The leg of a camera drone is raised by a crank that swings 200 degrees and must come to rest on the same fixed stop at both ends.

Seen along the 6 mm shaft, take the line to the link's pin as zero degrees. That pin is a 4 mm dowel, 12 mm from the shaft's axis, held fast in the crank. The stop is a 7 mm round spacer, 13.7 mm from the shaft. With the leg down it stands at 125 degrees; the crank then turns so that the stop comes round to -35 degrees.

The crank works inside the link's fork, 12.4 mm wide, whose floor leaves 21.3 mm free from the dowel's axis. The shaft has a 2 mm cross hole, square to the zero line, in the crank's middle plane.

The link pushes with 443 N. Up to 2.8 N m presses the crank on its stop. It stands outdoors; 600 a year are needed.

One arm cannot meet the stop at both ends of a 200 degree swing: with the leg down the stop is 125 degrees away from it. So I add a tail at 90 degrees. The tail's flank then touches the spacer with the leg down and the arm's flank touches it with the leg up, each 35 degrees off centre. The contact force acts about 9.3 mm from the shaft's axis, so 2.8 N m makes 300 N there.

Arm and tail have the same shape, from 6.5 mm radius at the hub to 4 mm at the end, with a 2.6 mm fillet between them. The tail's tip sweeps 21 mm from the dowel and clears the fork's floor.

I mill it from 7075 aluminium, 12 mm wide, which leaves 0.2 mm a side in the fork. The dowel's bore is 3.98 mm for a press fit. The 2 mm cross hole runs out through the end of the tail, so the pin can be driven in from there.

CAD program (build123d, mm):

```python
"""Crank. The arm along x carries the link; the tail beside it only meets the stop."""

import math
from build123d import *

LEAD_IN = 0.3
PRESS = -0.02
CRANK_R = 12
CRANK_W, CRANK_HUB_R, CRANK_ELBOW, CRANK_CHAMFER = 12, 6.5, 90, 0.5
LINK_END_R = 4
LINK_PIN_D = 4
CRANK_SHAFT_D = 6
CROSS_PIN = (2, 12)


def polar(r, angle, centre=(0, 0)):
    return centre[0] + r * math.cos(math.radians(angle)), centre[1] + r * math.sin(math.radians(angle))


def bearing_of(a, b):
    return math.degrees(math.atan2(b[1] - a[1], b[0] - a[0]))


def outline(points, radius=0):
    with BuildSketch() as s:
        Polygon(*points, align=None)
        if radius:
            fillet(s.vertices(), radius)
    face = s.sketch.face()
    return face if face.normal_at().Z > 0 else -face


def lever(r0, r1, length):
    """Two circles on the x axis and the tangents between them."""
    turn = math.degrees(math.acos((r0 - r1) / length))
    a, b = polar(r0, turn), polar(r1, turn, (length, 0))
    with BuildSketch() as s:
        with BuildLine():
            ThreePointArc(a, (-r0, 0), (a[0], -a[1]))
            Line((a[0], -a[1]), (b[0], -b[1]))
            ThreePointArc((b[0], -b[1]), (length + r1, 0), b)
            Line(b, a)
        make_face()
    return s.sketch.face()


def turned(profile):
    """A solid of revolution about z from (radius, z) corners."""
    with BuildPart() as p:
        with BuildSketch(Plane.XZ):
            add(outline(profile))
        revolve(axis=Axis.Z)
    return p.part


def seat(d, low, high):
    """Cuts a bore through the part in work, with a lead-in at both ends."""
    r, c = d / 2, LEAD_IN
    add(turned([(0, low), (r + c, low), (r, low + c), (r, high - c), (r + c, high), (0, high)]), mode=Mode.SUBTRACT)


def facing(origin, direction, x_dir=None):
    """A place whose z axis points along direction."""
    return Location(Plane(origin, x_dir, direction) if x_dir else Plane(origin, z_dir=direction))


def cross_hole(origin, direction, d, length=120):
    with Locations(facing(origin, direction)):
        Cylinder(d / 2, length, mode=Mode.SUBTRACT)


with BuildPart() as p:
    with BuildSketch() as s:
        with PolarLocations(0, 2, 0, 2 * CRANK_ELBOW):
            add(lever(CRANK_HUB_R, LINK_END_R, CRANK_R))
        fillet([v for v in s.vertices() if abs(bearing_of((0, 0), (v.X, v.Y)) - CRANK_ELBOW / 2) < 1], 2.6)
    extrude(amount=CRANK_W / 2, both=True)
    chamfer(p.faces().filter_by(Axis.Z).edges(), CRANK_CHAMFER)
    seat(CRANK_SHAFT_D, -CRANK_W / 2, CRANK_W / 2)
    with Locations((CRANK_R, 0)):
        seat(LINK_PIN_D + PRESS, -CRANK_W / 2, CRANK_W / 2)
    cross_hole((0, 0, 0), (0, 1, 0), CROSS_PIN[0])

result = p.part
```
